This wheel drives the belt track of a small robot at 1.1 N m, with 2.2 N m at the peak, in both directions and in dust and damp; 400 are needed a year. The belt is HTD 8M, 30 mm wide, on a pitch diameter of 56.02 mm, and the wheel runs between plates 35 mm apart. From its middle plane, an 8 mm motor shaft with a 16 mm long flat (7 mm across) enters from inboard and ends 2 mm past the middle, an 8.025 mm stub axle, pressed in from outboard beforehand, meets the shaft's end there, and each end takes a pressed-in guide ring with a spigot of 42.08 mm, 3.7 mm long, and a rim 1.2 mm thick.

At peak torque the belt pulls 2.2 / 0.028 = 79 N, which is light work for 6061. The wheel is turned and reamed, then its grooves are milled.

- A pitch circle of 56.02 mm at a pitch of 8 gives 22 grooves, and 54.65 mm over the lands.
- It is 31.2 mm wide, so the belt has 0.6 mm on each side, and each guide ring clears its plate by 0.7 mm.
- Recesses of 42 mm, 4 mm deep, take the rings' spigots. They leave 2.7 mm of metal under the grooves.
- One 8 mm bore runs through the 23.2 mm hub, so shaft and stub axle share an axis.
- Two M4 set screws, 7 and 1 mm inboard of the middle, press on the shaft's flat. They enter through the bottom of one groove, and their thread ends at a radius of 13 mm, so they sit well below the belt.

The model, in build123d:

```python
"""Drive wheel."""

import math
from build123d import *

CLEAR = {2.5: 2.9, 3: 3.4, 4: 4.5}  # ISO 273, medium
LEAD = 0.5  # lead-in of bores and shaft ends
BELT_PITCH = 8
BELT_W = 30
BELT_LAND = 0.686
WHEEL_TEETH = 22
WHEEL_PITCH_R = WHEEL_TEETH * BELT_PITCH / (2 * math.pi)
WHEEL_R = WHEEL_PITCH_R - BELT_LAND
WHEEL_W = BELT_W + 1.2
GROOVE_R, GROOVE_DEPTH, TIP_R = 2.75, 3.6, 0.8
RECESS_D = 42
RECESS_DEPTH = 4
HUB_HALF = WHEEL_W / 2 - RECESS_DEPTH
SET_SCREWS, SET_THREAD_R = (-7, -1), 13  # along the wheel's axis; where their thread begins
SHAFT = 8  # motor shaft and stub axle, nominal
UP = (Align.CENTER, Align.CENTER, Align.MIN)


def turned(profile):
    """A solid of revolution about z through (radius, z) corners."""
    with BuildPart() as solid:
        with BuildSketch(Plane.XZ):
            with BuildLine():
                Polyline(*profile, close=True)
            make_face()
        revolve(axis=Axis.Z)
    return solid.part


def both_ends(half):
    """A turned profile above z = 0, from the inside to the outside, and its mirror image."""
    return half + [(r, -z) for r, z in half[::-1]]


def wheel_outline():
    """22 grooves of HTD 8M, one of them along y, with rounded tips between groove and land."""
    grooves, tips, apart = WHEEL_R - GROOVE_DEPTH + GROOVE_R, WHEEL_R - TIP_R, GROOVE_R + TIP_R
    turn, step = math.degrees(math.acos((grooves**2 + tips**2 - apart**2) / (2 * grooves * tips))), 360 / WHEEL_TEETH

    def at(r, angle):
        return Vector(0, r).rotate(Axis.Z, angle)

    with BuildSketch() as section:
        with BuildLine():
            for angle in (k * step for k in range(WHEEL_TEETH)):
                flanks = [(at(grooves, angle) * TIP_R + at(tips, angle + way * turn) * GROOVE_R) / apart for way in (-1, 1)]
                RadiusArc(at(WHEEL_R, angle - turn), flanks[0], -TIP_R)
                ThreePointArc(flanks[0], at(WHEEL_R - GROOVE_DEPTH, angle), flanks[1])
                RadiusArc(flanks[1], at(WHEEL_R, angle + turn), -TIP_R)
                RadiusArc(at(WHEEL_R, angle + turn), at(WHEEL_R, angle + step - turn), -WHEEL_R)
        make_face()
    return section.sketch


def wheel_hollow(bore):
    """The recesses for both flanges, joined by the bore's corners above z = 0."""
    r, end = RECESS_D / 2, WHEEL_W / 2
    return turned(both_ends([(0, end), (r + LEAD, end), (r, end - LEAD), (r, HUB_HALF), *bore]))


with BuildPart() as wheel:
    extrude(wheel_outline(), amount=WHEEL_W / 2, both=True)
    add(wheel_hollow([(SHAFT / 2 + LEAD, HUB_HALF), (SHAFT / 2, HUB_HALF - LEAD)]), mode=Mode.SUBTRACT)
    with Locations(*[Location((0, 0, z), (-90, 0, 0)) for z in SET_SCREWS]):
        Cylinder(4 / 2, SET_THREAD_R, align=UP, mode=Mode.SUBTRACT)  # M4
        with Locations((0, 0, SET_THREAD_R)):
            Cylinder(CLEAR[4] / 2, WHEEL_R, align=UP, mode=Mode.SUBTRACT)

result = wheel.part
```
